When a drone's rotor lifts, something has to stop its shaft from rising out of the bearings. That is this piece's job, at the shaft's lower end.

The datum is the lower bearing's underside. The bearing's inner ring is 12 mm inside and 17 mm outside. The 12 mm shaft ends 0.5 mm above the datum and has an M5 thread in its end. A button-head screw, 9.5 mm across and 2.75 mm high, holds your piece. A fixed circlip, 24 mm inside, surrounds it, and the next fixed face is 10 mm below the datum.

The lift reaches 225 N, and your piece turns with the shaft at up to 4,500 rpm. Spray and wash water can reach the underside. We build in 1,600 a year.

I use a thick washer, turned from stainless 303 and passivated, since this side is open to spray.

It is 16 mm across: wide enough to catch the 12 to 17 mm inner ring, and smaller than that ring, so it never touches the bearing's seal or standing parts. The circlip stays 4 mm away. The play in its hole lets it sit up to 0.25 mm off centre, but it is round and weighs only 4 g, so at 4,500 rpm that pulls with just 0.2 N.

Because the shaft ends 0.5 mm inside the bearing, the washer clamps the ring and not the shaft. Less its 0.3 mm chamfer it bears on about 73 mm², so 225 N adds only 3 MPa.

Its thickness of 3 mm bridges the small step from the screw's head to the ring without dishing. With the head it takes 5.75 of the 10 mm below. The hole is 5.5 mm, clearance for M5.

The part in CadQuery (millimetres):

```python
"""Shaft retainer. Z = 0 is its lower face; its upper face, at Z = 3, lies on the bearing's underside."""

import cadquery as cq

CLEAR = {3: 3.4, 4: 4.5, 5: 5.5, 6: 6.6, 8: 9}  # ISO 273 clearance holes
INNER_RING_D = 17
RETAINER_T = 3

SPACER_EDGE = 0.3
outside = INNER_RING_D - 1
inside = CLEAR[5]
height = RETAINER_T
edge = SPACER_EDGE

result = (
    cq.Workplane("XY")
    .circle(outside / 2)
    .extrude(height)
    .edges("%CIRCLE")
    .chamfer(edge)
    .faces(">Z")
    .workplane(origin=(0, 0, height))
    .hole(inside)
)
```
